A carrier holds two fans in the air inlet of a wall-hung motor drive. It slides out downward by hand, without tools.

- Datum: x from the inlet's centre, y forward from its rear plate, z up from the frame's lower edge.
- Fans: 60 x 60 x 38 mm, 4.3 mm holes at 50 mm, 120 g each, blowing upward.
- Inlet: side walls at x = ±85.6, front wall at y = 68.5, with 3.2 mm foam strips on it and on the rear plate. Side ribs that can hold it: faces at x = ±80.8, z = 5.8 to 10.2.
- Fan plugs: 8.2 x 4.4 mm, collar 10.2 x 6.4 mm. They mate upward at x = ±67.3, y = 58, collar underside at z = 20, and need 0.3 mm of float. Their sockets, 11.2 mm wide, reach in from the front to y = 54.3 and down to z = 25.
- Mounting screws: x = ±77.5, z = -9, heads out to y = 7. A 14.5 mm socket must reach them.
- Height limit: z = 45.
- A 12 mm finger pushing with 50 N must not reach the blades.
- Air at 40 °C; 20,000 a year.

The fans must come out without tools, so fans and plugs ride on one PC-ABS moulding with its own latches.

Each fan stands on four seats with 4 mm pegs, under two hooks. Each plug's collar rests on a channel of 9 x 5.2 mm, which gives it 0.4 mm of float a side, and a third hook keeps it down. Toward that hook only 0.1 mm is free; the rest bends its slim arm, at about 0.2 N.

The floor forms the finger guards. Their gaps are 5.2 mm wide, and ribs 2.5 mm high stiffen the spokes and the rings between them against the 50 N push. The middle stays closed, since the fan's hub blocks the air there anyway. The rings need their ribs, because a 12 mm finger can rest on the outer one alone, which is 1.8 mm wide and 30 mm long between spokes. At the floor's thickness of 1.8 mm, the push would load it to roughly 200 MPa, where PC-ABS yields at about 60. The ribs make both rings of each guard 4.3 mm high, with a section modulus of 5.2 mm³. The push bends the outer one with 50 N x 30 mm / 8 = 188 Nmm, which gives 36 MPa, or about 45 with the ring's curve; 0.3 mm is left under the fan. These ribs stay 0.05 mm inside the rings' edges, so that the mould's halves may miss each other by that much.

In each end wall, slits free a tongue 14 mm wide, whose barb catches 1.3 mm over the side rib. Its finger tab is cranked inward to x = 67 to 70, clear of the socket on the mounting screw. The rear corners are bevelled by 13.5 mm, so the tray passes the screw heads on its way down.

The tray is 64.3 mm deep. That leaves 2.1 mm in front and behind, and squeezes the foam by a third.

The model, in CadQuery:

```python
"""Fan carrier. A tray with two finger guards that latches into the duct's inlet.
Here y = 0 lies 4 behind the brief's datum, and y falls toward the front; z = 0 lies 27 below the brief's."""

import math
import cadquery as cq

OVER = 1
SIDES = (-1, 1)
UP = (0, 0, 1)
PLAY, SNUG = 0.3, 0.1                       # between mouldings; under a catch
BARB, BARB_LAND = 0.7, 0.5                  # how far a snap catches; the flat on its crest
HOOK_WIDE = 8
HOOK_NOSE = 3
DRAFT, RIB_DRAFT = 1, 0.5
ROOT_R = 0.8
SMALL_R = 0.5
HALF = 90
CAST_IN = 1.1
DECK_Y = (-79.5, -83)
DUCT_HALF = 85.5
BOTTOM_WALL_END = -72.5
CATCH_RIB_X, CATCH_RIB_Z = 80, (32, 38)     # the fan carrier latches on it
FAN = 60
FAN_HOLES = 50
FAN_BORE = 57.5
FAN_HOLE = 4.3
GUARD_RINGS, GUARD_PITCH, GUARD_GAP, GUARD_SPOKE, GUARD_RIB = 3, 7, 5.2, 3.5, (1.2, 2.5)   # 26 MPa in the spokes under a finger's 50 N on the middle, 45 in the outer ring if it takes them alone
FAN_SEAT, FAN_SEAT_CORE, FAN_PEG = 6.5, (3.2, 3.5), 3
DUCT_FAN_X, DUCT_FAN_Y, DUCT_FAN_Z, DUCT_FAN_DEEP = (-31, 31), -38.25, 30, 38
FAN_SEATS = [(x + s * FAN_HOLES / 2, DUCT_FAN_Y + t * FAN_HOLES / 2) for x in DUCT_FAN_X for s in SIDES for t in SIDES]
CARRIER_HALF, CARRIER_WALL, CARRIER_R, CARRIER_FLOOR_Z, CARRIER_TOP = 79.5, 2, 3, (25.4, 27.2), 58   # a 10 mm socket, 14.5 outside, passes under the floor
CARRIER_EAR, CARRIER_BEVEL = -13, 13.5      # ears and bevelled corners pass the heads of the lower mounting screws
CARRIER_RIB, CARRIER_RIB_X, CARRIER_RIB_Y, CARRIER_STOP_X = 1.6, (75.5, 63), (-58, -25), 83.5   # ribs guide it in the inlet, and stop under the catch ribs
CARRIER_LATCH, CARRIER_LATCH_ROOT, CARRIER_SLIT = (14, 3), 52, 1.5
CARRIER_TAB_X, CARRIER_TAB_END, CARRIER_TAB_ROOM = 67, 19, 4
CARRIER_CATCH, CARRIER_BARB = 37.5, (12, 7, 1.3)
FAN_HOOK_X, FAN_HOOK_PITCH, FAN_HOOK_Z, FAN_HOOK_THICK, FAN_HOOK_WINDOW = 61.4, 27, DUCT_FAN_Z + DUCT_FAN_DEEP + SNUG, 2.4, 4
DUCT_PLATE_Y = -4
FAN_SOCKET_AT, FAN_PLUG_Y = ((-67.3, 62), (67.3, 62), (39, 141)), -62          # x and z; the plugs enter the first two as the carrier slides home, and the third isn't used here
FAN_PLUG = (8.2, 4.4)
FAN_PLUG_COLLAR = 1
FAN_PLUG_COLLAR_Z = (47, 48.5)
SOCKET_SIZE = (11.2, 7.4)
SOCKET_Z = (52, 63.2)
SOCKET_ROOM = 1
CRADLE_WALL, CRADLE_MOUTH, CRADLE_HOOK, CRADLE_WINDOW = 1.3, 6.8, 5, 3


def about(middle, size):
    return middle - size / 2, middle + size / 2


def grown(span, by):
    return min(span) - by, max(span) + by


def mid(span):
    return sum(span) / 2


def lean(depth, angle=DRAFT):
    return abs(depth) * math.tan(math.radians(angle))


def front_plane(y):
    """For a sketch in x and z; it extrudes toward the front."""
    return cq.Workplane("XZ", origin=(0, y, 0))


def level_plane(z):
    """For a sketch in x and y."""
    return cq.Workplane("XY", origin=(0, 0, z))


def outline(plane, *corners):
    """A polygon through corners (u, v) or (u, v, radius)."""
    places, runs = [cq.Vector(*corner[:2]) for corner in corners], []
    for k, (here, corner) in enumerate(zip(places, corners)):
        radius = corner[2] if len(corner) > 2 else 0
        run = [here]
        if radius:
            back, on = (places[k - 1] - here).normalized(), (places[(k + 1) % len(places)] - here).normalized()
            half = back.getAngle(on) / 2
            reach, crown = radius / math.tan(half), radius / math.sin(half) - radius
            run = [here + back.multiply(reach), here + (back + on).normalized().multiply(crown), here + on.multiply(reach)]
        runs.append([point.toTuple()[:2] for point in run])
    drawn = plane.moveTo(*runs[-1][-1])
    for start, *arc in runs:
        drawn = drawn.lineTo(*start)
        if arc:
            drawn = drawn.threePointArc(*arc)
    return drawn.close()


def patch(plane, u, v, r=0):
    """A rectangle over two spans, with a corner radius."""
    return outline(plane, (u[0], v[0], r), (u[1], v[0], r), (u[1], v[1], r), (u[0], v[1], r))


def hook(wide, thick, reach):
    """A snap arm that rises from z = 0. Its barb stands out from the face x = 0, catches an edge at x = PLAY and z = reach, and has a nose for a lead-in."""
    crest, tip = BARB + PLAY, reach + HOOK_NOSE
    arm = outline(cq.Workplane("XZ"), (-thick, 0), (0, 0), (lean(reach, RIB_DRAFT), reach), (crest, reach), (crest, reach + BARB_LAND),
                  (0, tip), (lean(tip) - thick, tip)).extrude(wide / 2, both=True)
    narrow = wide / 2 - lean(tip, RIB_DRAFT)
    flanks = outline(cq.Workplane("YZ"), (-wide / 2, 0), (wide / 2, 0), (narrow, tip), (-narrow, tip)).extrude(wide, both=True)
    return arm.intersect(flanks)


def barb(plane, u, v):
    """The section of a barb: u runs from its back to its crest, v from its catch face to the end of its lead-in."""
    return outline(plane, (u[0], v[0]), (u[1], v[0]), (u[1], v[0] + math.copysign(BARB_LAND, v[1] - v[0])), (u[0], v[1]))


def post(d, high, angle, r=ROOT_R):
    """A drafted boss that stands on z = 0, with a rounded root; d is taken at its tip."""
    foot = d / 2 + lean(high, angle)
    section = outline(cq.Workplane("XZ"), (0, -r), (foot + r, -r), (foot + r, 0), (foot, 0, r), (d / 2, high), (0, high))
    return section.revolve(360, (0, 0, 0), (0, 1, 0))


def guide(reach, high, sloped):
    """A drafted rib that rises from z = 0 along the wall x = 0; its top may slope back to the wall, as a lead-in."""
    rib = patch(cq.Workplane("XY"), (-OVER, reach), about(0, CARRIER_RIB)).extrude(high, taper=RIB_DRAFT)
    if sloped:
        end = reach + OVER
        rib = rib.cut(outline(cq.Workplane("XZ"), (-SMALL_R, high), (end, high - 2 * (end + SMALL_R)), (end, high)).extrude(CARRIER_RIB, both=True))
    return rib


def both_sides(part):
    return part.mirror("YZ", union=True)


def carrier_outline(by):
    """The carrier's wall, seen from above and grown by so much."""
    (front, back), end, r = about(DUCT_FAN_Y, FAN + PLAY + 2 * (CARRIER_WALL + by)), CARRIER_HALF + by, CARRIER_R + by
    corner = CARRIER_BEVEL + by * (2 - math.sqrt(2))
    half = [(end, front, r), (end, back - corner, r), (end - corner, back, r)]
    return half + [(-x, *rest) for x, *rest in half[::-1]]


def guard_gap(outer):
    """The opening between two rings of a guard and two of its spokes, around the x axis."""
    inner = outer - GUARD_GAP
    turns = [math.pi / 4 - math.asin(GUARD_SPOKE / 2 / r) for r in (inner, outer)]
    (u, v), (x, y) = [(r * math.cos(turn), r * math.sin(turn)) for r, turn in zip((inner, outer), turns)]
    return (
        level_plane(CARRIER_FLOOR_Z[0])
        .moveTo(u, -v)
        .lineTo(x, -y)
        .threePointArc((outer, 0), (x, y))
        .lineTo(u, v)
        .threePointArc((inner, 0), (u, -v))
        .close()
        .extrude(CARRIER_FLOOR_Z[1] - CARRIER_FLOOR_Z[0])
        .edges("|Z")
        .fillet(ROOT_R)
    )


def ring_rib(inner):
    """The drafted rib on a guard's ring, around the z axis. It stands on z = 0, just inside the ring's edges, so that the mould's halves may miss a little."""
    (near, far), high = grown((inner, inner + GUARD_PITCH - GUARD_GAP), -SNUG / 2), GUARD_RIB[1]
    section = outline(cq.Workplane("XZ"), (near, 0), (far, 0), (far - lean(high), high), (near + lean(high), high))
    return section.revolve(360, (0, 0, 0), (0, 1, 0))


def carrier_slits():
    """They free a tongue in each end wall."""
    wide, thick = CARRIER_LATCH
    high = CARRIER_LATCH_ROOT - CARRIER_FLOOR_Z[0]
    spread = lean(high, RIB_DRAFT)
    slit = (
        patch(level_plane(CARRIER_FLOOR_Z[0]), grown((CARRIER_HALF - thick, CARRIER_HALF), OVER + spread), about(DUCT_FAN_Y, CARRIER_SLIT + 2 * spread))
        .extrude(high, taper=RIB_DRAFT)
        .faces(">Z")
        .edges("|X")
        .fillet(SMALL_R)
    )
    first, second = [slit.translate((0, y, 0)) for y in about(0, wide + CARRIER_SLIT)]
    return both_sides(first.union(second))


def carrier_latches():
    """Each hangs in an end wall, and is cranked inward to a finger tab that leaves the way to the mounting screw free."""
    (wide, thick), (barb_wide, barb_long, barb_deep), (underside, floor) = CARRIER_LATCH, CARRIER_BARB, CARRIER_FLOOR_Z
    taper, crank, tab = lean(CARRIER_TOP - floor, RIB_DRAFT), underside + thick, (CARRIER_TAB_X, CARRIER_TAB_X + thick)
    latch = outline(
        front_plane(DUCT_FAN_Y),
        (CARRIER_HALF - taper, CARRIER_TOP), (CARRIER_HALF - thick + taper, CARRIER_TOP), (CARRIER_HALF - thick, crank, ROOT_R), (tab[0], crank, ROOT_R),
        *[(x, CARRIER_TAB_END, ROOT_R) for x in grown(tab, -SNUG)], (tab[1], underside, SMALL_R), (CARRIER_HALF, underside, ROOT_R), (CARRIER_HALF, floor),
    ).extrude(wide / 2 - PLAY, both=True)
    catch = barb(
        front_plane(DUCT_FAN_Y),
        (CARRIER_HALF - SMALL_R, CATCH_RIB_X + lean(DUCT_FAN_Y - DECK_Y[0], CAST_IN) + barb_deep),
        (CARRIER_CATCH, CARRIER_CATCH + barb_long),
    ).extrude(barb_wide / 2, both=True)
    return both_sides(latch.union(catch))


def plug_cradles():
    """Two channels carry each fan's plug by its collar, and let it float."""
    x, (wide, deep) = FAN_SOCKET_AT[1][0], [size + 2 * PLAY + 2 * SNUG for size in FAN_PLUG]
    foot, top = CARRIER_FLOOR_Z[1], FAN_PLUG_COLLAR_Z[0]
    high = top - foot
    spread = lean(high, RIB_DRAFT)
    wall = CRADLE_WALL + spread
    block = patch(level_plane(foot), about(x, wide + 2 * wall), about(FAN_PLUG_Y, deep + 2 * wall), wall).extrude(high, taper=RIB_DRAFT)
    channel = patch(level_plane(top), about(x, wide), about(FAN_PLUG_Y, deep), SMALL_R).extrude(-high, taper=RIB_DRAFT)
    mouth = patch(level_plane(top), about(x, CRADLE_MOUTH), about(FAN_PLUG_Y, FAN)).extrude(-high, taper=RIB_DRAFT)
    return both_sides(block.cut(channel).cut(mouth))


def hook_windows():
    """The spans (x, y) of the floor's windows, through which the mould reaches the catch faces of the right hooks."""
    collar = FAN_PLUG_Y - FAN_PLUG[1] / 2 - FAN_PLUG_COLLAR - PLAY
    return [*[((FAN_HOOK_X - FAN_HOOK_WINDOW, FAN_HOOK_X), about(y, HOOK_WIDE)) for y in about(DUCT_FAN_Y, FAN_HOOK_PITCH)],
            (about(FAN_SOCKET_AT[1][0], CRADLE_HOOK), (collar, collar + CRADLE_WINDOW))]


(underside, floor), (front, back) = CARRIER_FLOOR_Z, about(DUCT_FAN_Y, FAN + PLAY + 2 * CARRIER_WALL)
*fan_windows, (plug_x, (collar, _)) = hook_windows()
thickness, wall_high = floor - underside, CARRIER_TOP - floor

carrier = outline(level_plane(underside), *carrier_outline(0)).extrude(thickness)
carrier = carrier.union(patch(level_plane(underside), about(0, 2 * (DUCT_HALF - PLAY)), (front, CARRIER_EAR), CARRIER_WALL).extrude(thickness))
carrier = carrier.union(outline(level_plane(floor), *carrier_outline(0)).extrude(wall_high, taper=RIB_DRAFT))
cavity = (
    outline(level_plane(CARRIER_TOP), *carrier_outline(lean(wall_high, RIB_DRAFT) - CARRIER_WALL))
    .extrude(-wall_high, taper=RIB_DRAFT)
    .faces("<Z")
    .edges()
    .fillet(SMALL_R)
)
carrier = carrier.cut(cavity)

# The front wall is notched for the two sockets
(left, right), low = about(FAN_SOCKET_AT[1][0], SOCKET_SIZE[0] + 2 * SOCKET_ROOM), SOCKET_Z[0] - SOCKET_ROOM
flare = lean(CARRIER_TOP - low)
notch = outline(front_plane(front), (left, low, ROOT_R), (right, low, ROOT_R), (right + flare, CARRIER_TOP), (left - flare, CARRIER_TOP)).extrude(-CARRIER_WALL)
carrier = carrier.cut(both_sides(notch))

# Each fan stands on four cored seats with pegs, over a guard with ribbed spokes and rings, and under two hooks; its plug lies in a cradle, under a third
spoke_rib = cq.Workplane("XY").rect(math.hypot(FAN_HOLES, FAN_HOLES), GUARD_RIB[0]).extrude(GUARD_RIB[1], taper=DRAFT)
for x in DUCT_FAN_X:
    for angle in (45, -45):
        carrier = carrier.union(spoke_rib.rotate((0, 0, 0), UP, angle).translate((x, DUCT_FAN_Y, floor)))
    for ring in range(1, GUARD_RINGS):
        carrier = carrier.union(ring_rib(FAN_BORE / 2 - ring * GUARD_PITCH).translate((x, DUCT_FAN_Y, floor)))

peg = level_plane(DUCT_FAN_Z - floor).circle((FAN_HOLE - PLAY) / 2).extrude(FAN_PEG).faces(">Z").edges().chamfer(SMALL_R)
seat = post(FAN_SEAT, DUCT_FAN_Z - floor, DRAFT, SMALL_R).union(peg)
for at in FAN_SEATS:
    carrier = carrier.union(seat.translate((*at, floor)))
carrier = carrier.cut(level_plane(underside).pushPoints(FAN_SEATS).circle(FAN_SEAT_CORE[0] / 2).extrude(FAN_SEAT_CORE[1], taper=DRAFT))

openings = [patch(level_plane(underside), *window).extrude(thickness) for window in hook_windows()]
for ring in range(GUARD_RINGS):
    gap = guard_gap(FAN_BORE / 2 - ring * GUARD_PITCH)
    openings += [gap.rotate((0, 0, 0), UP, turn).translate((DUCT_FAN_X[1], DUCT_FAN_Y, 0)) for turn in (0, 90, 180, 270)]
for opening in openings:
    carrier = carrier.cut(both_sides(opening))

fan_hook = hook(HOOK_WIDE, FAN_HOOK_THICK, FAN_HOOK_Z - floor).rotate((0, 0, 0), UP, 180)
for _, y in fan_windows:
    carrier = carrier.union(both_sides(fan_hook.translate((FAN_HOOK_X, mid(y), floor))))
carrier = carrier.union(plug_cradles())
plug_hook = hook(CRADLE_HOOK, CRADLE_WALL, FAN_PLUG_COLLAR_Z[1] + SNUG - floor).rotate((0, 0, 0), UP, 90)
carrier = carrier.union(both_sides(plug_hook.translate((mid(plug_x), collar, floor))))

# Rigid ribs guide it between the catch ribs, the chassis's low wall and the duct plate
for y in CARRIER_RIB_Y:
    sunk = lean(y - DECK_Y[0], CAST_IN)
    for reach, top in ((CATCH_RIB_X + sunk - PLAY, CARRIER_LATCH_ROOT), (CARRIER_STOP_X, CATCH_RIB_Z[0] + sunk - SNUG)):
        rib = guide(reach - CARRIER_HALF, top - floor, top > CATCH_RIB_Z[1])
        carrier = carrier.union(both_sides(rib.translate((CARRIER_HALF, y, floor))))
for s, wall, face, half in zip(SIDES, (front, back), (BOTTOM_WALL_END, DUCT_PLATE_Y), CARRIER_RIB_X):
    rib = guide(abs(face - wall) - PLAY, CARRIER_LATCH_ROOT - floor, True).rotate((0, 0, 0), UP, s * 90)
    carrier = carrier.union(both_sides(rib.translate((half, wall, floor))))

# A latch at each end
latch_room = patch(level_plane(underside), (CARRIER_TAB_X - CARRIER_TAB_ROOM, HALF), about(DUCT_FAN_Y, CARRIER_LATCH[0] + 2 * CARRIER_SLIT), ROOT_R).extrude(thickness)
carrier = carrier.cut(both_sides(latch_room))
carrier = carrier.cut(carrier_slits())
carrier = carrier.union(carrier_latches())

result = carrier
```
